A 190 g lidar has to stand level inside a serving robot's base, and it must come out downward for service through an opening 102 mm wide and 60 mm long in the floor plate. Taking the opening's centre on the plate's underside as datum, the lidar's base lies 72 mm up and has four M3 holes at 34 mm to either side and 20 mm fore and aft; the plate has M4 threads at 61 mm to either side and 18 mm fore and aft. Nothing may hang more than 8 mm below the plate, bumps reach 3 g, and 3,000 sets a year are planned. The lidar's lead is fixed to it and plugs into the computer above, with less than 20 mm of slack.

Because the lidar leaves downward, its support has to leave with it. A top hat does this: it passes up through the opening, and its feet bear on the plate from below. Once the lead is unplugged at the computer, four screws release bracket and lidar together.

I laser-cut and bend it from 1.9 mm DC01 and zinc it. The legs are 95.8 mm apart outside and the strip is 56 mm long, so it clears the opening by 3 mm at each side and 2 mm at each end. The feet reach 69 mm from the middle. They and their button-head screws hang about 4 mm below the plate, half of what is allowed.

The load is small, under 6 N at 3 g, so level matters more than strength: one degree of tilt moves the beam 87 mm at 5 m. Two full-width legs hold the roof at both sides, where a single bent arm could nod. Clinch nuts under the roof take the lidar's screws from above on the bench.

The part in OpenSCAD (millimetres):

```openscad
// Lidar bracket. z = 0 is the underside of its feet, so the opening's centre on the plate's underside lies at (0, -228, 1.9).

$fn = 96;

GA14 = 1.9;
GA11 = 3.04;
CLINCH_3 = 4.2;  // self-clinching nut, M3: shank
COVER_HOLE = 5.2;
FLOOR_Z = 35;
UNDERSIDE = FLOOR_Z - GA11;
LIDAR_Y = -228;
LIDAR_Z = 104;
LIDAR_SCREWS = [for (y = [-20, 20], x = [34, -34]) [x, LIDAR_Y + y]];
LIDAR_FEET = [for (y = [-18, 18], x = [61, -61]) [x, LIDAR_Y + y]];
eps = 0.01;

// Circles of one diameter. Tapped holes are drawn at the major diameter.
module holes(places, d) {
    for (p = places)
        translate(p) circle(d = d);
}

// The space under a top hat, with the ground it stands on; inside radius of the bends one thickness.
module under_hat(inside, height, feet, t, by = 0) {
    depth = 10 * t;
    offset(r = by - 2 * t) offset(r = 3 * t) offset(delta = -t)
        union() {
            translate([-feet - depth, -depth]) square([2 * (feet + depth), depth]);
            translate([-inside / 2, -depth]) square([inside, depth + height]);
        }
}

// The section of a top hat that stands on z = 0.
module hat(inside, height, feet, t) {
    intersection() {
        difference() {
            under_hat(inside, height, feet, t, by = t);
            under_hat(inside, height, feet, t);
        }
        translate([-feet, -t]) square([2 * feet, height + 3 * t]);
    }
}

difference() {
    translate([0, LIDAR_Y, 0])
        rotate([90, 0, 0])
            linear_extrude(height = 2 * 28, center = true)
                hat(92, LIDAR_Z - UNDERSIDE, 69, GA14);
    translate([0, 0, -eps])
        linear_extrude(height = 100) {
            holes(LIDAR_FEET, COVER_HOLE);
            holes(LIDAR_SCREWS, CLINCH_3);
        }
}
```
